- Carries a flat cam on the shaft of a small gear motor and turns it at 40 rpm.
- Datum: the gearbox face, measured along the shaft.
- Shaft: 5.4 across with two flats 3.7 apart, 9 long.
- Cam: 3 thick, its near face at 18.1. Two 2 mm screws, 7 long, come through it 6.8 apart, either side of the axis.
- Wall: from 13.1 to 16.1, with a 13 mm hole. The part is pushed through this hole onto the shaft, and turns in it without touching.
- Torque: 0.085 N m stalled.
- It goes on by hand, must not rattle and must come off again.
- 20,000 a year.

The part bridges 18 mm from gearbox to cam and has to pass a 13 mm hole, so everything stays within 11.6 mm, 0.7 mm clear all round.

It is moulded in ABS, stiff enough for the overhung cam and good for self-cutting screws. The socket starts 1.5 mm off the gearbox and takes the shaft 7.5 mm deep. Its bore is 0.15 mm larger than the shaft at the mouth, so it starts easily. A small rib on each flat stands 0.1 mm into the shaft's place and is crushed as the part goes on. That removes the rattle without a tight tolerance on the whole bore.

Two posts of 4.8 mm carry the cam, joined at their roots by a 2 mm yoke. At stall each takes 0.085/0.0068 = 12.5 N. Their 1.6 mm pilots are 4.7 mm deep, for the 4 mm of screw that comes through the cam. The outside and the socket have 0.6° of draft along the shaft.

The model, in CadQuery:

```python
"""Coupling. A socket for the TT motor's shaft (5.4, flats 3.7), with two posts for the cam.

z = 0 is the socket's mouth, 1.5 off the gearbox face, and z runs toward the cam.
CAM_X, MOTOR_X and COUPLING_X count from the machine's middle plane, 12.9 behind the gearbox face.
"""

import cadquery as cq

DRAFT, LEAD_IN, ROOT_R = 0.6, 0.3, 0.5
GEARBOX_T = 18.8
CAM_X = 31
CAM_PITCH = 6.8
MOTOR_X = 3.5  # middle of the gearbox
MOTOR_SHAFT_D, MOTOR_SHAFT_FLAT, MOTOR_SHAFT_L = 5.4, 3.7, 9
POST_PILOT = 1.6
POST_DEPTH = 4.7
SOCKET_D, SOCKET_L, SOCKET_DEPTH, YOKE_W, YOKE_T, POST_D = 8.2, 9, 7.5, 4.2, 2, 4.8
SOCKET_PLAY = 0.15  # at the mouth
RIB_D, RIB_BITE, RIB_FROM = 0.8, 0.1, 2  # a rib on each flat is crushed by the shaft
COUPLING_X = MOTOR_X + GEARBOX_T / 2 + MOTOR_SHAFT_L - SOCKET_DEPTH


def pair(middle, pitch):
    return middle - pitch / 2, middle + pitch / 2


length = CAM_X - COUPLING_X
posts = [(x, 0) for x in pair(0, CAM_PITCH)]

barrel = cq.Workplane("XY", origin=(0, 0, SOCKET_L)).circle(SOCKET_D / 2).extrude(-SOCKET_L, taper=DRAFT)
yoke = cq.Workplane("XY", origin=(0, 0, SOCKET_L)).rect(CAM_PITCH, YOKE_W).extrude(YOKE_T, taper=DRAFT)
coupling = barrel.union(yoke)
for post in posts:
    coupling = coupling.union(
        cq.Workplane("XY", origin=(0, 0, SOCKET_L))
        .pushPoints([post])
        .circle(POST_D / 2)
        .extrude(length - SOCKET_L, taper=DRAFT)
    )

shaft = (
    cq.Sketch()
    .circle((MOTOR_SHAFT_D + SOCKET_PLAY) / 2)
    .rect(MOTOR_SHAFT_FLAT + SOCKET_PLAY, 2 * MOTOR_SHAFT_D, mode="i")
)
socket = (
    cq.Workplane("XY")
    .placeSketch(shaft)
    .extrude(SOCKET_DEPTH, taper=DRAFT)
    .faces(">Z")
    .edges()
    .fillet(ROOT_R)
)
coupling = coupling.cut(socket)
mouth = coupling.faces("<Z").val().innerWires()[0]
coupling = coupling.newObject(mouth.Edges()).chamfer(LEAD_IN)

ribs = pair(0, MOTOR_SHAFT_FLAT - 2 * RIB_BITE + RIB_D)
rib = (
    cq.Workplane("XZ")
    .polyline(
        [
            (0, RIB_FROM / 2),
            (RIB_D / 4, RIB_FROM / 2),
            (RIB_D / 2, RIB_FROM),
            (RIB_D / 2, SOCKET_DEPTH + ROOT_R),
            (0, SOCKET_DEPTH + ROOT_R),
        ]
    )
    .close()
    .revolve(360, (0, 0, 0), (0, 1, 0))
)
for x in ribs:
    coupling = coupling.union(rib.translate((x, 0, 0)))

pilots = (
    cq.Workplane("XY", origin=(0, 0, length))
    .pushPoints(posts)
    .circle(POST_PILOT / 2)
    .extrude(-POST_DEPTH)
)
result = coupling.cut(pilots)
```
